This part holds the rechargeable cell in a toy robot's belly. Datum: centre of the belly opening, on the outer face; x across, y forward, depth inward.

- Belly: 2 mm wall, falling inward 1° to each side; opening 56.8 × 25.8. The torso's halves close on the box along x. Outside, sills 2.3 high run beyond y ±12.9.
- A circuit board's edge passes at depth 18.7 over the rear edge.
- Cell: 14.5 × 52, 19 g, along x at y 3.4; a pad takes 2 mm between it and the door.
- Socket, 5.9 × 4.5 × 6, or 8 high with the cell's plug in it: glued at (-16, -8), mouth outward. Its wires and their 5.9 × 4.5 plug pass into the torso.
- Door: 2 thick, 54.4 long. Two tabs 8 wide at x ±21 hook 1.6 past y 12.7, 2.6 deep. One 2.3 × 8 screw at (0, -8.9), with a washer 4.5 × 0.5 behind the door. A rib on the door's back, 51 × 1.2 and 4.5 deep, runs along y -4.8. The door's gate leaves a stub of up to 0.5 in the middle of its +x end.
- Cell stays put in a 0.85 m drop.

The torso closes round the box, so the box needs no screws of its own. Ledges at both ends lie outside the belly wall, four tabs lie inside it, and the wall is caught between them. The tabs sit 2.46 mm deep, which allows for the wall's slope and 0.2 of play.

It is injection moulded in ABS with 1.6 mm sides and a 1.5 mm floor. The bay is 53.4 × 22.4 and 16.5 deep: cell plus squeezed pad. With the floor it reaches 18 mm deep, inside the board's 18.7.

A fence just over half as high as the cell keeps it off the screw boss. A low frame locates the socket. Beside it a 6.7 × 5.3 window passes the plug, and a 2 mm slot leads the wires back under the socket.

The boss stops 0.5 short to leave room for the washer. Two notches in the front wall let the door's tabs swing through to the belly. A small notch in one ledge clears the stub of the door's gate.

CAD program (CadQuery, mm):

```python
"""Battery box. The origin is the brief's datum; z points outward, so depth runs along -z."""

from math import radians, tan
import cadquery as cq

WALL = 2.0  # the torso's wall, and the height of the socket's frame
THIN = 1.5  # small mouldings
RIB = 1.2
DRAFT, LEAST_DRAFT = 1.0, 0.5
FIT, PLAY = 0.1, 0.2  # of seats, and of pieces that are trapped between two halves
GATE_ROOM, GATE_STUB = 4, 0.5  # width and height of the room for the stub of a gate
PILOT_D = 1.9
BOSS_D = 4.8
CELL_D = 14.5
CELL_Y = 3.4
FOAM_SQUEEZED = 2
BAY = (53.4, 22.4)
BAY_DEPTH = CELL_D + FOAM_SQUEEZED
BAY_WALL = 1.6
DOOR_T = 2
DOOR_SCREW_Y = -8.9
DOOR_TABS = (-21, 21)
DOOR_TAB = 8
DOOR_HOOK_Z = 2.6
KEEPER = (4.5, 0.5)  # the washer that keeps the screw in the door
BAY_TABS, BAY_TAB, BAY_LEDGE = (-11, 11), (8, 2), 2
CELL_SOCKET = (-16, -8)
FENCE_FROM = -3
LEAD_WINDOW_X = -7.2  # the battery lead's plug passes here, and its wires slide along a slot to the seat
PH_PITCH = 2
PH_W = 4.5
PH_WIRES = (4, 2)  # the hole for two wires behind an in-line socket


def slope(angle):
    return tan(radians(angle))


def block(origin, size, length, draft=LEAST_DRAFT):
    """A rib, lug or pocket: a rectangle raised from a point, or sunk if the length is negative; it narrows, or widens if the draft is negative."""
    end = [side - 2 * abs(length) * slope(draft) for side in size]
    return cq.Workplane("XY", origin=origin).rect(*size).workplane(offset=length).rect(*end).loft(ruled=True)


def turned(profile, origin):
    """An outline of (radius, z) revolved about the vertical through a point."""
    return cq.Workplane("XZ", origin=origin).polyline(profile).close().revolve(360, (0, 0, 0), (0, 1, 0))


def ph_size(poles, inset=0):
    return (poles + 1) * PH_PITCH - 0.1 - 2 * inset, PH_W - 2 * inset


def make_battery_box():
    length, width = (size + 2 * BAY_WALL for size in BAY)
    box = block((0, 0, 0), (length, width), -(BAY_DEPTH + THIN))
    box = box.cut(block((0, 0, 0), BAY, -BAY_DEPTH))

    # ledges at the ends, tabs along the sides
    skin_at = length / 2 * slope(DRAFT)
    ledges = (
        cq.Workplane("XY", origin=(0, 0, -skin_at))
        .rarray(length + BAY_LEDGE / 2, 1, 2, 1)
        .rect(1.5 * BAY_LEDGE, width)
        .extrude(skin_at + DOOR_T)
    )
    under = WALL + PLAY + (BAY_TABS[1] + BAY_TAB[0] / 2) * slope(DRAFT)
    tabs = (
        cq.Workplane("XY", origin=(0, 0, -under))
        .rarray(BAY_TABS[1] - BAY_TABS[0], width + BAY_TAB[1] / 2, 2, 2)
        .rect(BAY_TAB[0], 1.5 * BAY_TAB[1])
        .extrude(-THIN)
    )
    box = box.union(ledges).union(tabs)
    box = box.cut(block(((length - BAY_LEDGE) / 2, 0, 0), (2 * GATE_STUB, GATE_ROOM), DOOR_T, -DRAFT))

    # the cell's fence and the socket's frame
    fence_y = CELL_Y - CELL_D / 2 - RIB / 2 - 2 * FIT
    fence_at = ((FENCE_FROM + BAY[0] / 2) / 2, fence_y, -BAY_DEPTH)
    box = box.union(block(fence_at, (BAY[0] / 2 - FENCE_FROM, RIB), CELL_D / 2 + 1))
    seat = (
        cq.Workplane("XY", origin=(*CELL_SOCKET, -BAY_DEPTH))
        .rect(*ph_size(2, -FIT - RIB))
        .rect(*ph_size(2, -FIT))
        .extrude(WALL)
    )
    box = box.union(seat)

    # the door's screw: a boss, with room for the keeper and a pilot hole with a lead-in
    screw = (0, DOOR_SCREW_Y, 0)
    boss_r = BOSS_D / 2
    boss = turned(
        [(0, 0), (boss_r, 0), (boss_r + BAY_DEPTH * slope(LEAST_DRAFT), -BAY_DEPTH), (0, -BAY_DEPTH)],
        screw,
    )
    keeper_r, keeper_t = boss_r + PLAY, KEEPER[1]
    pilot_r, pilot_depth = PILOT_D / 2, BAY_DEPTH - KEEPER[1] - 1
    screw_hole = turned(
        [
            (0, 0),
            (keeper_r, 0),
            (keeper_r, -keeper_t),
            (pilot_r + 0.3, -keeper_t),
            (pilot_r, -keeper_t - 0.4),
            (pilot_r - pilot_depth * slope(LEAST_DRAFT), -keeper_t - pilot_depth),
            (0, -keeper_t - pilot_depth),
        ],
        screw,
    )
    box = box.union(boss).cut(screw_hole)

    # notches for the door's tabs
    for x in DOOR_TABS:
        notch_at = (x, BAY[1] / 2 + BAY_WALL, 0)
        box = box.cut(block(notch_at, (DOOR_TAB + 0.8, 2 * BAY_WALL + 0.4), -(DOOR_HOOK_Z + THIN + 1), DRAFT))

    # the lead's window and the slot for its wires
    below = cq.Workplane("XY", origin=(0, CELL_SOCKET[1], -BAY_DEPTH - THIN))
    slot_length = LEAD_WINDOW_X - CELL_SOCKET[0]
    slot_x = CELL_SOCKET[0] - PH_WIRES[0] / 2 + slot_length / 2
    window = below.center(LEAD_WINDOW_X, 0).rect(*ph_size(2, -0.4)).extrude(THIN + WALL)
    slot = below.center(slot_x, 0).rect(slot_length, PH_WIRES[1]).extrude(THIN + WALL)
    return box.cut(window.union(slot))


result = make_battery_box()
```
